- Lid over the opening in a battery cabinet's rear panel through which breaker terminals and bus bars are reached. It is taken off for inspection; the breaker's handle must stay usable with it on.
- Datum: the breaker's centre, on the panel's outer face.
- Opening: 144 mm wide, from 55 mm below to 185 mm above.
- M4 threads in the panel at x ±64 mm, 63 mm below and 193 mm above.
- The breaker's front, 81 x 45 mm, stands 10 mm out of the panel. Its shoulders, with the terminal screws, end 3 mm behind the panel's face.
- The breaker is clipped to a rail and can slide sideways; this lid has to hold it in place.
- Screw heads 9.4 mm across stay on the panel: at x ±85 mm, 7 and 57 mm below, and at x ±70 mm, 207 mm above.
- Protection IP20, indoors, 600 a year.

All that this lid meets lies in one plane, so it stays a flat plate: 1.5 mm galvanised sheet, laser-cut, its edges brushed. Four screws free it.

Its size comes from the screw heads around it. At 158 mm wide it overlaps the opening by 7 mm a side and passes the bracket screws by 1.3 mm. There is no room for its own screws at the sides, so they sit above and below, where the lap is 15 mm. The upper edge ends 2.3 mm below the panel's own screw heads.

The window is 82 x 46.5 mm round a front of 81 x 45 mm. With 0.5 mm at each side it stops the breaker from sliding along its rail, and no separate brackets are needed. The same narrow gap keeps fingers from the terminal screws behind.

The model, in build123d:

```python
"""Breaker cover. Lid over the bars' shield and the breaker's cage screws; its window keeps the breaker from sliding along the rail.
The breaker's centre, on the panel's outer face, lies at x 0, y 878, z 650; y points out of the panel, z up."""

from build123d import *

FRAME_T = 1.5
CLEAR = {4: 4.5, 5: 5.5, 6: 6.6, 12: 13.5}  # ISO 273 medium
REAR_Y = 878
WINDOW_H = 46.5
BREAKER_Z = 650
BREAKER_POLE = 27
BREAKER_PLAY = 1  # in its cover's window
HATCH_W = 128  # between the lid's screws; the opening itself is 144 wide
BREAKER_HATCH_ZS = (595, 835)
HATCH_LAP, HATCH_R, HATCH_SCREW_OUT = 15, 4, 8  # the lid's edge past HATCH_W and past the opening's ends; its corners; its screws past those ends
RIGHT = (1, 0, 0)
BACK = (0, 1, 0)
SIDES = (-1, 1)
UNDER = (Align.CENTER, Align.CENTER, Align.MAX)


def span(size, middle=0):
    return middle - size / 2, middle + size / 2


def facing(way, points):
    """Places whose z axis points along way: a screw's head lies on that side."""
    return [Location(Plane(tuple(p), x_dir=BACK if way[0] else RIGHT, z_dir=way)) for p in points]


def hatch_screws(zs):
    return facing(BACK, [(s * HATCH_W / 2, REAR_Y + FRAME_T, z) for z in (zs[0] - HATCH_SCREW_OUT, zs[1] + HATCH_SCREW_OUT) for s in SIDES])


def outline(points, radii=None):
    """A closed sketch through points; radii: corner number to radius."""
    with BuildSketch() as sketch:
        with BuildLine():
            Polyline(*points, close=True)
        make_face()
        for corner, radius in (radii or {}).items():
            fillet(sketch.vertices().sort_by_distance((*points[corner], 0))[0], radius)
    return sketch.sketch


def along_y(sketch, y0, y1, mode=Mode.ADD):
    """Extrudes a sketch drawn in (x, z)."""
    extrude(Plane.XZ.offset(-y0) * sketch, y1 - y0, dir=BACK, mode=mode)


def block(xs, ys, zs, mode=Mode.ADD):
    with Locations(tuple(sum(pair) / 2 for pair in (xs, ys, zs))):
        Box(*(abs(b - a) for a, b in (xs, ys, zs)), mode=mode)


def holes(places, d, depth=8):
    with Locations(*places):
        Cylinder(d / 2, depth, align=UNDER, mode=Mode.SUBTRACT)


def rounded_plate(us, vs, radius):
    return outline([(us[0], vs[0]), (us[1], vs[0]), (us[1], vs[1]), (us[0], vs[1])], dict.fromkeys(range(4), radius))


def hatch_cover(zs):
    along_y(rounded_plate(span(HATCH_W + 2 * HATCH_LAP), (zs[0] - HATCH_LAP, zs[1] + HATCH_LAP), HATCH_R), REAR_Y, REAR_Y + FRAME_T)
    holes(hatch_screws(zs), CLEAR[4])


with BuildPart() as cover:
    hatch_cover(BREAKER_HATCH_ZS)
    block(span(3 * BREAKER_POLE + BREAKER_PLAY), (REAR_Y, REAR_Y + FRAME_T), span(WINDOW_H, BREAKER_Z), Mode.SUBTRACT)

result = cover.part
```
